The skids of a 24 kg spraying drone are open tubes, 19.05 mm outside, lying level with their axes 16 mm above the ground inside soft sleeves 32 mm across. Each of the four tube ends needs a closure that keeps out mud and chemicals, covers the cut edge, stays on through dragging and rough landings, and touches the ground level with the sleeve beside it, which leaves the last 11 mm of tube bare; 1,200 a year.

Something that must grip, seal and take knocks without a fastener is best made of rubber. I mould it in EPDM, which stands up to weather and water-based sprays.

The bore is 18 mm on a 19.05 mm tube, so the rubber stretches by about 6% and holds itself on. It is 11 mm deep, the whole length of bare tube. The floor is 3 mm thick and covers the sawn edge.

Outside it is 32 mm across, the same as the sleeve, so both rest on the ground together and no step catches stubble. That leaves a 7 mm wall to cushion the tube. A 3 mm radius round the closed end helps it slide over ruts. The shape is one plain cup with no undercut, which strips easily from a simple mould.

The model, in CadQuery:

```python
"""Foot cap."""

import cadquery as cq

FOOT_D = 32
FOOT_BORE = 18
CAP_L = 14
CAP_FLOOR = 3

cap = (
    cq.Workplane("XY")
    .circle(FOOT_D / 2)
    .extrude(CAP_L)
    .faces("<Z")
    .edges()
    .fillet(3)
)
bore = (
    cq.Workplane("XY")
    .workplane(offset=CAP_FLOOR)
    .circle(FOOT_BORE / 2)
    .extrude(CAP_L - CAP_FLOOR)
)

result = cap.cut(bore)
```
